Behind the ledge of a lock's front casting, this part clamps the keypad window in place and backs its circuit board.

Coordinates in mm: x from the centreline, y up from the key cylinder's axis, z out from the door.
- Ledge underside at z 14.5; its window is open between x ±26.6 and from y 31.9 upwards.
- The keypad window has four 4.6 posts ending at z 11.5, at x ±22.5, y 37.5 and 71.5, for 2.2 tapping screws from behind.
- Board 51 x 41 centred on (0, 54.5), back at z 15.9, with each corner notched 6 wide x 6.5 high to clear the window's posts. It is taped to the window and must not be pushed off.
- Cable plug at (-7.5, 46.5), needing a 10 x 8 passage. The 3 mm cable leaves downward past (-4, 36); a tug must not reach the plug.
- Room: y 26 to 80; x ±30, narrowing below y 42 to ±28 at y 26; no nearer the door than z 4.2.

Dry side of the seal, -30 to 60 °C. 150,000 a year.

A shallow tray does all of this in one ABS moulding. It is 57 x 48 mm at the rim, so its side walls bear behind the ledge outside the 53.2 mm opening. The 2 mm floor has its inner face at z 11.5, where the window's posts land, and four 2.5 mm holes let the screws through.

Two ribs, 24 mm long, rise near the board's side edges to z 15.7. That is 0.2 mm short of the board: they catch it if the tape lets go, but do not press on it.

A 10 x 8 mm opening clears the plug. Below it, on the back, two ribs stand 2.6 mm apart and pinch the 3 mm cable, so a tug ends there. They stop at z 4.6, 0.4 mm inside the room allowed.

Walls and ribs taper 1°, and every feature lies along z, so the mould opens straight with no slides.

The model, in CadQuery:

```python
"""Keypad holder."""

from math import radians, tan
import cadquery as cq

WALL = 2
DRAFT = 1
ROUND = 0.5
TOUCH_Z = 17.5
LEDGE_Z = 16.5
HOLDER, HOLDER_Z = (57, 48), 9.5
KEYPAD = (51, 41)
KEYPAD_Y = 54.5
BOARD_T = 1.6
KEYPAD_PLUG = (7.5, -8)
TOUCH_SCREWS = [(x, KEYPAD_Y + y) for x in (-22.5, 22.5) for y in (-17, 17)]
BACK_Z = 3
BACK_T = 1.2
CABLE_D = 3
OUTER_RELIEF = (-4, 36)


def rect(w, h, r=ROUND):
    return cq.Sketch().rect(w, h).vertices().fillet(r)


def rib(w, h, x, y, root, end):
    """A drafted rib, w x h at its root."""
    less = 2 * abs(end - root) * tan(radians(DRAFT))
    return (
        cq.Workplane("XY", origin=(x, y, 0))
        .placeSketch(
            rect(w, h).moved(cq.Location((0, 0, root))),
            rect(w - less, h - less).moved(cq.Location((0, 0, end))),
        )
        .loft(ruled=True)
    )


def cable_relief(at, root, end, pinch=0.4):
    """Two ribs that pinch the cable's jacket."""
    x, y = at
    dx = (CABLE_D - pinch + 1.6) / 2
    return rib(1.6, 5, x + dx, y, root, end).union(rib(1.6, 5, x - dx, y, root, end))


w, h = HOLDER
floor, rim = HOLDER_Z + WALL, LEDGE_Z - WALL

# the tray and its pocket, drawn at the rim and narrower toward the floor
rim_plane = cq.Plane(origin=(0, KEYPAD_Y, rim), xDir=(1, 0, 0), normal=(0, 0, -1))
tray = cq.Workplane(rim_plane).placeSketch(rect(w, h, 4)).extrude(rim - HOLDER_Z, taper=DRAFT)
pocket = (
    cq.Workplane(rim_plane)
    .placeSketch(rect(w - 3, h - 3, 2.5))
    .extrude(rim - floor, taper=DRAFT)
)
holder = tray.cut(pocket)

for k in (1, -1):  # ribs that back the board, which is taped to the face
    holder = holder.union(
        rib(1.5, 24, k * (KEYPAD[0] / 2 - 1.3), KEYPAD_Y, floor, TOUCH_Z - BOARD_T - 0.2)
    )
holder = holder.union(cable_relief(OUTER_RELIEF, HOLDER_Z, BACK_Z + BACK_T + 0.4))

plug = (
    cq.Workplane("XY", origin=(-KEYPAD_PLUG[0], KEYPAD_Y + KEYPAD_PLUG[1], HOLDER_Z))
    .placeSketch(rect(10, 8, 1))
    .extrude(WALL)
)
screws = (
    cq.Workplane("XY", origin=(0, 0, HOLDER_Z))
    .pushPoints(TOUCH_SCREWS)
    .circle(2.5 / 2)
    .extrude(WALL)
)

result = holder.cut(plug).cut(screws)
```
